- A pair of these joins a robot's folding neck to the turntable under its camera head, and keeps that turntable level.
- Datum: the wrist pivot, and the neck's middle plane.
- Wrist: a 10 mm shaft, whose ends stop 39.5 mm from the middle plane.
- Turntable base: sides 36 mm from the middle plane, each with two M4 threads 34.8 mm above the pivot, 11.9 and 45.9 mm ahead of it. A flange overhangs it 44.8 mm above the pivot.
- Levelling rod: pivots on an M5 screw 29.7 mm behind and 26.8 mm above the wrist, on one side only. The rod runs 51 mm from the middle plane.
- Load: 3 kg of turntable, head and sensors. The rod carries up to 62 N at rest, 310 N over a kerb.
- Outdoors; 120 a year, the same for both sides.

Three pivots and fixings lie in one plane, so each cheek is a flat plate of 6061-T6, laser-cut and anodised. The wrist bore is reamed, because play there would show as a nodding picture.

The rod's screw decides the thickness. It stands out sideways to a rod 51 mm from the middle plane and is held only by its thread. At 6 mm, the plate gives M5 about seven turns; 4 mm would give five. The shaft still reaches 3.5 mm into the plate.

The top edge is level and ends 0.3 mm under the turntable's flange, so the base locates on its side screws and not on the edge. From there the outline tapers round the rod's pin and the wrist, and drops at the front beside the turntable's drive.

A triangular opening removes metal below the turntable's screws, ahead of the wrist. Both cheeks have the rod's thread, although one uses it, so a single piece fits either side.

The part in build123d (millimetres):

```python
"""Carrier cheek, as on the rod's side. x = 0 is its inner face, 36 mm from the neck's middle plane.
y points aft and z up from the robot's own origin; the wrist pivot lies at y = -81.1, z = 1176.2."""

import math
from build123d import *

LEFT = (1, 0, 0)
SIDES = (-1, 1)
CLEAR = {3: 3.4, 4: 4.5, 5: 5.5, 6: 6.6, 8: 9}
PLATE = 4
NECK_BASE, LOWER_L, UPPER_L, LOWER_ANGLE, UPPER_ANGLE = (-38, 750), 270, 285, 55, 134
CARRIER_T = 6
NECK_SHAFT = 10
UPPER_CRANK = (40, 42)
PAN_Y = -110
PAN_TOP = 1225
PAN_DEPTH = 46
PAN_SIDE_SCREW = (17, 1211)


def polar(origin, length, angle):
    return origin[0] + length * math.cos(math.radians(angle)), origin[1] + length * math.sin(math.radians(angle))


ELBOW = polar(NECK_BASE, LOWER_L, LOWER_ANGLE)
WRIST = polar(ELBOW, UPPER_L, UPPER_ANGLE)
CARRIER_ROD_PIN = polar(WRIST, *UPPER_CRANK)
ON_FLOOR = (Align.CENTER, Align.CENTER, Align.MIN)


def outline(points):
    """A closed outline through corners (u, v) or (u, v, radius)."""
    clockwise = sum(a[0] * b[1] - a[1] * b[0] for a, b in zip(points, [*points[1:], points[0]])) < 0
    with BuildSketch() as sketch:
        Polygon(*[p[:2] for p in (points[::-1] if clockwise else points)], align=None)
        for u, v, radius in (p for p in points if len(p) == 3):
            fillet(sketch.vertices().sort_by_distance((u, v, 0))[0], radius)
    return sketch.sketch


def along_x(sketch, x0, x1, mode=Mode.ADD):
    """Extrudes a side view (y, z)."""
    extrude(Plane.YZ.offset(x0) * sketch, x1 - x0, dir=LEFT, mode=mode)


def facing(point, way):
    return Plane(origin=point, z_dir=way).location


def bosses(d, points, way, length, mode=Mode.ADD):
    with Locations(*[facing(p, way) for p in points]):
        Cylinder(d / 2, length, align=ON_FLOOR, mode=mode)


def holes(d, points, way, depth):
    bosses(d, points, way, depth, Mode.SUBTRACT)


front, top, (y, z) = PAN_Y - PAN_DEPTH / 2 - 1, PAN_TOP - PLATE - 0.3, WRIST
with BuildPart() as cheek:
    along_x(outline([(front, top, 2), (CARRIER_ROD_PIN[0] + 20, top, 10), (y + 14, z - 18, 16), (front, z - 48, 7)]), 0, CARRIER_T)
    along_x(outline([(front + 8, 1198, 3), (front + 44, 1198, 3), (front + 8, 1144, 3)]), 0, CARRIER_T, Mode.SUBTRACT)
    holes(NECK_SHAFT, [(0, y, z)], LEFT, CARRIER_T)
    holes(5, [(0, *CARRIER_ROD_PIN)], LEFT, CARRIER_T)
    holes(CLEAR[4], [(0, PAN_Y + s * PAN_SIDE_SCREW[0], PAN_SIDE_SCREW[1]) for s in SIDES], LEFT, CARRIER_T)

result = cheek.part
```
